- A fixed axle on which one undriven wheel turns.
- Datum: the axle's axis, and the inner face of the plate that holds it. Outward is toward the wheel.
- Plate: 3 mm thick, 8 mm reamed hole, M2.5 threads 7 mm either side of the axis.
- Bearings: two of 6 × 13 × 5 mm side by side, from 5.5 to 15.5 mm outward. Their inner rings are clamped from outside by an M4 button screw. Only the inner rings, up to 8 mm diameter, may be touched.
- Inward of the plate there is 12 mm of room. At the tail's two axles it is 11 mm, and from 3 mm inward a cup of 20.4 mm bore surrounds the axle.
- Wheel: 52 mm radius, tread centred 11.5 mm outward, with at most 40 N upward and 30 N sideways at the tread.
- Indoor use. Sixteen a year.

The side load matters most, because it acts at the wheel's radius: 30 × 52 = 1,560 N mm, plus 40 × 6 = 240 from the upward load. At the journal's root, 6 mm with a 3.3 mm drilling, that gives 1,800 / 19.2 = 94 MPa. 7075-T6 carries it at a third of steel's weight.

All diameters are turned on one axis. A 20 mm flange, 5 mm thick, bears on the plate from inside and takes two M2.5 screws. The 7.97 mm pilot centres in the plate and runs on to the first bearing, where its shoulder meets only the inner ring.

The journal is 5.99 mm, so bearings slide on by hand. It ends 0.1 mm short of the outer bearing's face, so the M4 screw clamps both inner rings before its head meets the axle. Chamfers of 0.3 mm lead the parts on. The axle is anodised black.

The part in CadQuery (millimetres):

```python
"""Stub axle. z runs outward along its axis from the wheel's inner face; the inner face of the plate that holds it is at z = -4."""

import cadquery as cq

WIDTH = 120
PITCH_OF = {2: 0.4, 2.5: 0.45, 3: 0.5, 4: 0.7, 8: 2}
CLEAR = {2: 2.2, 2.5: 2.7, 3: 3.4}

EDGE = 0.3  # lead-in chamfers
FRONT_OUTER = 41
WHEEL_W = 15
WHEEL_IN = WIDTH / 2 - WHEEL_W
WHEEL_BEARING_W = 5
WHEEL_JOURNAL = 6
HUB_LIP = 1.5
HUB_L = HUB_LIP + 2 * WHEEL_BEARING_W
AXLE_SEAT = FRONT_OUTER - WHEEL_IN
AXLE_FLANGE_D, AXLE_FLANGE_T, AXLE_PILOT, AXLE_CIRCLE = 20, 5, 8, 14
AXLE_PILOT_D, AXLE_JOURNAL_D = AXLE_PILOT - 0.03, WHEEL_JOURNAL - 0.01
AXLE_END = HUB_L - 0.1
AXLE_END_HOLE_D, AXLE_END_HOLE_DEPTH = 4, 7.5


def stub_axle_section():
    flange, pilot, journal, back = AXLE_FLANGE_D / 2, AXLE_PILOT_D / 2, AXLE_JOURNAL_D / 2, AXLE_SEAT - AXLE_FLANGE_T
    return [(0, back), (flange, back), (flange, AXLE_SEAT - EDGE), (flange - EDGE, AXLE_SEAT), (pilot, AXLE_SEAT), (pilot, HUB_LIP - EDGE), (pilot - EDGE, HUB_LIP),
            (journal, HUB_LIP), (journal, AXLE_END - EDGE), (journal - EDGE, AXLE_END), (0, AXLE_END)]


axle = cq.Workplane("XZ").polyline(stub_axle_section()).close().revolve(360, (0, 0, 0), (0, 1, 0))

# tapped hole in the end, with its tap drill running on four pitches deeper
pitch = PITCH_OF[AXLE_END_HOLE_D]
axle = (
    axle.faces(">Z").workplane(origin=(0, 0, 0))
    .hole(AXLE_END_HOLE_D, AXLE_END_HOLE_DEPTH)
    .faces(">Z").workplane(origin=(0, 0, 0))
    .hole(AXLE_END_HOLE_D - pitch, AXLE_END_HOLE_DEPTH + 4 * pitch)
)

# screw holes through the flange
axle = (
    axle.faces("<Z").workplane(origin=(0, 0, 0))
    .polarArray(AXLE_CIRCLE / 2, 0, 360, 2)
    .hole(CLEAR[2.5], AXLE_FLANGE_T)
)

result = axle
```
